Background: a flail mower's hood is a folded 3 mm sheet, closed at each end by a plate that carries the rotor. One plate must serve either end. Datum: the rotor's axis; distances are rearward / up.

- The welded rotor, with 38 mm shaft ends, must come out downward without cutting welds.
- Its bearing flange bolts on outside with four M10 on a 132 mm circle, and centres by a 100 mm collar.
- Hood's outer face, to be welded: -166/104, -147/131, -6/179, 57/181, 118/161, 167/127, 196/81, 174/25.
- Roller screw M12 at 160/-115.
- M8 screws: at -177/-39 for the skid; at -68/-78 and 74/-84 for a guide plate, on the left end only.
- Outside, below the flange, the guide plate on the left reaches to 98 below the axis, and the belt drive's backplate on the right to between 86 (slot's rear side) and 91 (its front side). The skid's plate lies below them, and swings down when the head is raised; its upper edge then lies up to 140 below the axis.
- Belt pull about 1.2 kN at one end; half the resting head, about 0.4 kN, through the roller screw.
- Stones strike the inside.
- 600 a year.

Getting the finished rotor in and out shapes this plate. A slot 40 mm wide opens downward from the rotor's axis, so a 38 mm shaft end slides up it with 1 mm each side. At its top a 100.6 mm hole takes the flange's collar. The bolted flange then bridges the slot's upper part and restores much of the stiffness that it costs.

I use 5 mm S355: thicker than the hood, because it takes the bearing and stone blows, yet easy to weld to 3 mm sheet. Laser cutting suits the long outline and the many holes at 600 a year, with no die.

The upper edge follows the hood about 3 mm outside its face. That ledge holds a fillet weld and helps to place the sheet. The plate reaches down past the roller's screw. It is flat with plain through-holes, so the same piece fits left and right.

Stones must not fly out under the plate when the skid hangs down. Ahead of the slot the skid's upper edge then lies up to 140 mm below the axis, so this plate's lower edge runs 145 mm below the axis, from the slot to 90 mm ahead of the axis, and rises from there to the front corner. With an edge 109 mm below the axis, a gap of up to 31 mm would open there on both ends.

The slot must be covered from outside. At its front side the hanging skid's edge is 131 mm below the axis, but the guide plate ends at 96 and the backplate at 91. That leaves up to 35 mm of the slot bare on the left and 40 mm on the right. I ask the designers of both plates for a tongue across the slot, 60 mm wide, that reaches 135 mm below the axis. It overlaps the skid's edge by 4 mm, and stays 8 mm clear of the skid's runner when the skid is up. Until both plates have it, stones can fly out through the slot, and the rotor must not be run.

On the right end no guide plate uses the two 9 mm holes. There I fill each with an M8 x 16 screw and a lock nut, with the nut inside. The screw's head is 5.3 mm high and fits in the 8 mm between this plate and the backplate.

The part in FreeCAD (millimetres):

```python
"""End plate. The rotor's stub goes up the slot, whose upper part the bearing flange then bridges.

The points below are in the mower's coordinates; the part's own origin is on the rotor's axis, halfway through the plate."""

import math
import FreeCAD as App
import Part
from FreeCAD import Vector


def step(point, distance, angle):
    """The point that lies so far from another, in that direction."""
    return point[0] + distance * math.cos(math.radians(angle)), point[1] + distance * math.sin(math.radians(angle))


def ring(centre, radius, count, first=0):
    return [step(centre, radius, first + 360 * k / count) for k in range(count)]


CLEAR = {3: 3.4, 4: 4.5, 5: 5.5, 6: 6.6, 8: 9, 10: 11, 12: 13.5}  # ISO 273 clearance holes
END_T = 5
ROTOR = (-360, 230)
ROLLER = (-200, 115)
END_UPPER = [(-529, 338, 5), (-509, 364, 8), (-366, 412), (-302, 414), (-240, 394), (-190, 360), (-160, 312, 6), (-182, 255), (-185, 170), (-166, 118, 15), (-180, 86, 15)]
END_LOWER = [(-450, 85, 20), (-545, 160, 15), (-562, 200, 15)]  # it reaches below the skid's upper edge, even when the skid hangs down
FLANGE_BOLTS = ring(ROTOR, 66, 4, 45)
GUIDE_SCREWS = [(-428, 152), (-286, 146)]  # on the right end an M8 x 16 screw and nut fill each hole
COLLAR_D = 100
SKID_BOLT = (-537, 191)
Y = Vector(0, 1, 0)


def elevation(point, datum, y=0):
    """The point of the side elevation, for a piece whose own origin is at that datum."""
    return Vector(point[0] - datum[0], y, point[1] - datum[1])


def path(points, datum, y=0):
    """Lines through the points, with an arc at each corner that has a radius."""
    spots, corners = [elevation(p, datum, y) for p in points], []
    for k, (point, spot) in enumerate(zip(points, spots)):
        if len(point) < 3 or not point[2]:
            corners.append([spot])
            continue
        back = (spots[k - 1] - spot).normalize()
        on = (spots[(k + 1) % len(spots)] - spot).normalize()
        half = back.getAngle(on) / 2
        tangent, crown = point[2] / math.tan(half), point[2] / math.sin(half) - point[2]
        corners.append([spot + back * tangent, spot + (back + on).normalize() * crown, spot + on * tangent])
    edges = []
    for k, corner in enumerate(corners):
        if len(corner) == 3:
            edges.append(Part.Arc(*corner).toShape())
        following = corners[(k + 1) % len(corners)][0]
        if (following - corner[-1]).Length > 1e-6:
            edges.append(Part.LineSegment(corner[-1], following).toShape())
    return Part.Wire(edges)


def holes(d, *centres):
    return [Part.makeCylinder(d / 2, 2 * END_T, elevation(c, ROTOR, -END_T), Y) for c in centres]


x, z = ROTOR
outline = [*END_UPPER, (x + 20, 104, 4), (x + 20, z + 20, 20), (x - 20, z + 20, 20), (x - 20, 85, 4), *END_LOWER]
plate = Part.Face(path(outline, ROTOR, -END_T / 2)).extrude(Y * END_T)
plate = plate.cut([
    *holes(COLLAR_D + 0.6, ROTOR),
    *holes(CLEAR[10], *FLANGE_BOLTS),
    *holes(CLEAR[8], *GUIDE_SCREWS, SKID_BOLT),
    *holes(CLEAR[12], ROLLER),
])

result = plate
Part.show(result)
```
